The underside of a drone's hub needs a cover over its electronics, 60 a year, in white and fit for full sun. Heights are from the underside of the electronics deck, up positive.

Six posts with M3 threads end at -6 on a 90 mm radius, every 60 degrees, the first at 30 degrees from the x axis. The deck reaches a radius of 100 mm. Four aerials hang at radius 140, about 5 mm thick near their tips at +22. The hub's skin begins at +64, round an opening 178 mm in radius.

A gimbal hangs below on soft mounts and may swing 2.5 mm. Its four 6 mm posts come up through the cover at x = ±52, y = ±62, and its 32 mm square controller, with corners rounded to 3 mm, comes up through the middle. Cooling air has to enter from below.

A large, light bowl with no detail inside is a vacuum forming job. The tool is cheap enough for 60 a year, and ASA holds up in the sun. Sheet of 2 mm gives a wall of about 1.65 mm.

The floor is flat out to 102 mm, so it sits squarely on the six posts. From there the wall curves up and leans outward at about 51 degrees, which passes the aerials' tips with about 4 mm to spare. Near the top it turns up to 80 degrees. That stiffens the edge, and the form still leaves its tool. The rim is 181 mm in radius and stops 0.5 mm below the hub's skin.

All holes are drilled after forming. The gimbal's posts get 12 mm holes, which leave 3 mm all round. The middle hole is 50 mm: it clears the corners of the controller as it swings, and lets in the air around it.

CAD program (CadQuery, mm):

```python
"""Belly. z = 0 is the ground; the underside of the deck is at DECK_Z."""

import math
import cadquery as cq

ARMS = [60 * k for k in range(6)]  # the side arms are at 0 and 180, the front pair at 240 and 300
BAYS = [a + 30 for a in ARMS]
CLEAR = {2: 2.4, 2.5: 2.9, 3: 3.4, 4: 4.5, 6: 6.6}
DECK_Z = 443
DECK_POST_R = 90
BELLY_POST = 6
BELLY_WALL = 1.65  # from 2 mm sheet
BELLY_Z = DECK_Z - BELLY_POST - BELLY_WALL
GIMBAL_EARS = [(x, y) for x in (-52, 52) for y in (-62, 62)]
POST_WAY = 12
BELLY_WAY = 50
BELLY_R, BELLY_TOP, BELLY_FLAT, BELLY_KNEE = 183, 506.5, 102, (136, 449)
BELLY_LIP = (501, 10, 80)  # from this height the wall turns up, on this radius, to this slope


def polar(radius, angle, across=0):
    """The point at that radius and angle, moved sideways by across."""
    c, s = math.cos(math.radians(angle)), math.sin(math.radians(angle))
    return radius * c - across * s, radius * s + across * c


def rods(d, z0, z1, at=((0, 0),)):
    """Round bosses, from z0 to z1."""
    return cq.Workplane("XY", origin=(0, 0, z0)).pushPoints(at).circle(d / 2).extrude(z1 - z0)


def belly_body(inset, above=0):
    """The solid inside the belly's outside, or inset within it, carried on above its edge."""
    slope = math.degrees(math.atan2(BELLY_TOP - BELLY_KNEE[1], BELLY_R - BELLY_KNEE[0]))
    start, radius, steep = BELLY_LIP
    rising = lambda point, angle, z: point + cq.Vector(*polar((z - point.y) / math.sin(math.radians(angle)), angle))
    knee = cq.Vector(*BELLY_KNEE) + cq.Vector(*polar(inset, slope + 90))
    centre = rising(cq.Vector(*BELLY_KNEE), slope, start) + cq.Vector(*polar(radius, slope + 90))
    lip = [centre + cq.Vector(*polar(radius - inset, a - 90)) for a in (slope, (slope + steep) / 2, steep)]
    edge = rising(lip[2], steep, BELLY_TOP + above)
    return (
        cq.Workplane("XZ")
        .moveTo(0, BELLY_Z + inset)
        .lineTo(BELLY_FLAT, BELLY_Z + inset)
        .tangentArcPoint((knee.x, knee.y), relative=False)
        .lineTo(lip[0].x, lip[0].y)
        .threePointArc((lip[1].x, lip[1].y), (lip[2].x, lip[2].y))
        .lineTo(edge.x, edge.y)
        .lineTo(0, edge.y)
        .close()
        .revolve(360, (0, 0, 0), (0, 1, 0))
    )


BELLY_HOLES = [(CLEAR[3], [polar(DECK_POST_R, a) for a in BAYS]), (POST_WAY, GIMBAL_EARS), (BELLY_WAY, [(0, 0)])]  # air comes in at the middle and leaves by slots in the hub's skin

belly = belly_body(0).cut(belly_body(BELLY_WALL, 1))
for d, places in BELLY_HOLES:
    belly = belly.cut(rods(d, BELLY_Z - 1, BELLY_Z + 4, places))

result = belly
```
